A toy robot's white feet get dark toes, each made of two caps that meet on the foot's middle plane. This cap serves as the front of the left foot and, turned round, as the back of the right: 400,000 a year.

Datum: the hip axis, with x outward, z up and the middle plane at y = 0; the cap lies toward −y. The floor is at z = −57 when the toy stands. The cap wraps the outer side of the shin, whose lower outline has corners at (−2.6, −56.8), (15.2, −55.8) and (30.2, −34), rounded by 10.2, 2 and 3 mm, and whose flank lies about 16 mm from the middle plane. At the ankle, (16.7, −39.4), the shin has a round seat 17.4 mm across at y = −14.7, with a 3.1 mm hole in its centre.

A wheel 21.4 mm across turns at (7.7, −46.3), out to y = −13.2, and must stay free. Keep within x = 50. Children kick and drop the toy.

ABS suits knocks and takes solvent cement, and the shape is a shallow shell that an injection mould releases without trouble. The walls are 1.4 mm. The cap is open toward the middle plane, where its partner closes it.

The inner edge is cut to the shin's own surface with 0.1 mm of clearance, so the seam follows the foot. At the ankle the cap carries a disc 17.2 mm across that drops into the round seat, with a tapered 3 mm peg, 1 mm long, in the hole. Disc and outline together fix the cap's place while the cement sets. The disc's outer face continues the toe's flank, and a round button stands 1.5 mm proud on it as an ankle detail.

Where the cap passes the wheel it is relieved to 22.6 mm across at the middle plane, narrowing with the draft to 22.3 mm at the wheel's outer face, where it is still 0.45 mm clear of the tread. The toe reaches just under x = 43, and its underside rises outward so that it clears the floor.

The model, in CadQuery:

```python
"""Left toe cap."""

import math
import cadquery as cq

FRONT = -1
LIMB_WALL = 1.4
GAP = 0.1
DRAFT = 0.6
FOOT_ROLL = 3.6
HIP_Z = 57
SHIN = [(-2.6, -56.8, 10.2), (15.2, -55.8, 2), (30.2, -34, 3), (15.8, -16.4, 3), (-4.2, -23.8, 3), (-2.8, -39, 30)]
TOE = [(11.6, -55.7, 2), (42.6, -50, 3), (42, -37.4, 7), (22, -32, 3), (10, -41, 3)]
SHIN_DEPTH = 17.4
TOE_DEPTH = 16.3
SHIN_THINNING, TOE_THINNING = (0.42, -0.002, 0.0085), (-0.09, 0.005, 0)
ANKLE, ANKLE_R, ANKLE_SEAT, ANKLE_BUTTON = (16.7, -39.4), 8.6, 14.7, (4.4, 1.5)  # the button: radius, height
WHEEL_R = 10.7
WHEEL_W = 5
WHEEL_X = 7.7
WHEEL_Y = 8.2
WHEEL_Z = WHEEL_R - HIP_Z


def outline(corners, inset=0):
    """Lines and arcs round anticlockwise corners (x, y, radius), drawn inset further in."""
    points, bends = [cq.Vector(x, y, 0) for x, y, _ in corners], []
    for k, (p, (_, _, r)) in enumerate(zip(points, corners)):
        a, b = (p - points[k - 1]).normalized(), (points[(k + 1) % len(points)] - p).normalized()
        turn = math.atan2(a.cross(b).z, a.dot(b))
        inward = cq.Vector(-a.y - b.y, a.x + b.x, 0).normalized()
        r = max(r - math.copysign(1, turn) * inset, 0.4 * r)
        p = p + inward * (inset / math.cos(turn / 2))
        leg = r * abs(math.tan(turn / 2))
        bends.append((p - a * leg, p + inward * math.copysign(r / math.cos(turn / 2) - r, turn), p + b * leg))
    edges = []
    for bend, after in zip(bends, bends[1:] + bends[:1]):
        edges.append(cq.Edge.makeThreePointArc(*bend))
        edges.append(cq.Edge.makeLine(bend[2], after[0]))
    return edges


def rod(x, z, d, y0, y1, draft):
    """A round post along y, d across at y0; it narrows by draft."""
    length = abs(y1 - y0)
    return cq.Solid.makeCone(
        d / 2,
        d / 2 - length * math.tan(math.radians(draft)),
        length,
        cq.Vector(x, y0, z),
        cq.Vector(0, y1 - y0, 0),
    )


def evenly(points, steps, weights):
    """Those of the points that lie at even steps: a loft through uneven sections bulges."""
    run = [0]
    for a, b in zip(points, points[1:]):
        run.append(run[-1] + math.hypot(*(w * (p - q) for w, p, q in zip(weights, a, b))))
    return [min(zip(run, points), key=lambda p: abs(p[0] - run[-1] * k / steps))[1] for k in range(steps + 1)]


def smooth_loop(poles):
    """A closed, uniform cubic B-spline with these poles."""
    poles = [cq.Vector(*p) for p in poles]
    knots = [(p + q * 4 + s) * (1 / 6) for p, q, s in zip(poles, poles[1:] + poles[:1], poles[2:] + poles[:2])]
    tangents = [(poles[2] - poles[0]) * 0.5] + [None] * (len(knots) - 1)
    parameters = [float(k) for k in range(len(knots) + 1)]
    edge = cq.Edge.makeSpline(knots, tangents=tangents, periodic=True, parameters=parameters, scale=False)
    return cq.Wire.assembleEdges([edge])


def cushion(corners, depth, roll, side, wall=0, thinning=(0, 0, 0)):
    """Half of a padded body: an outline whose rim rolls over to a face at depth.

    thinning: (a, b, c) takes a + b x + c z of the depth.
    """
    past, sections = 0.5 + wall / 5, []
    a, b, c = thinning
    counts = [max(2, round(edge.Length() / 3)) for edge in outline(corners)]
    curve = [(math.sin(t) ** 0.7, 1 - math.cos(t) ** 0.7) for k in range(401) for t in [math.radians(84) * (k / 400) ** 1.5]]
    for rise, draw in evenly(curve, 13, (depth, roll * 1.5)):
        rise, draw = rise / curve[-1][0], draw / curve[-1][1]
        edges = outline(corners, wall + (roll - 0.7 * wall) * draw + depth * rise * math.tan(math.radians(1.5)) - 0.1)
        rim = [edge.positionAt(k / count) for edge, count in zip(edges, counts) for k in range(count)]
        poles = [(p.x, side * ((depth * (1 - a - b * p.x - c * p.y) - wall + past) * rise - past), p.y) for p in rim]
        sections.append(smooth_loop(poles))
    return cq.Solid.makeLoft(sections)


def beyond(side):
    """All that lies past the parting, for the half on that side."""
    return cq.Workplane("XY").box(180, 30, 320).translate((0, -side * 15, 70))


def shin(side, wall=0, swell=0):
    return cushion(SHIN, SHIN_DEPTH, FOOT_ROLL, side, wall - swell, SHIN_THINNING)


def toe(side, wall=0):
    return cushion(TOE, TOE_DEPTH, FOOT_ROLL, side, wall, TOE_THINNING)


def wheel_room():
    """Keeps the toe cap off the wheel."""
    return rod(WHEEL_X, WHEEL_Z, 2 * WHEEL_R + 1.2, 1, -WHEEL_Y - WHEEL_W - 0.3, DRAFT)


def make_left_toe_cap():
    """Front of the left foot, and back of the right."""
    (a, b, _), (x, z), (r, rise) = TOE_THINNING, ANKLE, ANKLE_BUTTON
    flank = cq.Plane(
        origin=(x, -TOE_DEPTH * (1 - a - b * x), z),
        xDir=(1, TOE_DEPTH * b, 0),
        normal=(TOE_DEPTH * b, -1, 0),
    )  # it runs on over the disc
    disc = cq.Workplane(obj=rod(x, z, 2 * ANKLE_R, -ANKLE_SEAT, -20, DRAFT)).cut(
        cq.Workplane(flank).rect(40, 40).extrude(10)
    )
    button = (
        cq.Workplane("XZ")
        .moveTo(0, -0.5)
        .lineTo(r, -0.5)
        .lineTo(r, 0)
        .threePointArc((r - 0.6, rise - 0.6), (r - 1.6, rise - 0.15))
        .lineTo(0, rise)
        .close()
        .revolve(360, (0, 0, 0), (0, 1, 0))
        .val()
        .moved(cq.Location(flank))
    )
    return (
        cq.Workplane(obj=toe(FRONT))
        .cut(beyond(FRONT))
        .cut(cq.Workplane(obj=toe(FRONT, LIMB_WALL)))
        .cut(cq.Workplane(obj=shin(FRONT, swell=GAP)))
        .cut(cq.Workplane(obj=wheel_room()))
        .union(disc)
        .union(cq.Workplane(obj=button))
        .union(cq.Workplane(obj=rod(x, z, 3, -ANKLE_SEAT, 1 - ANKLE_SEAT, 5)))
    )


result = make_left_toe_cap()
```
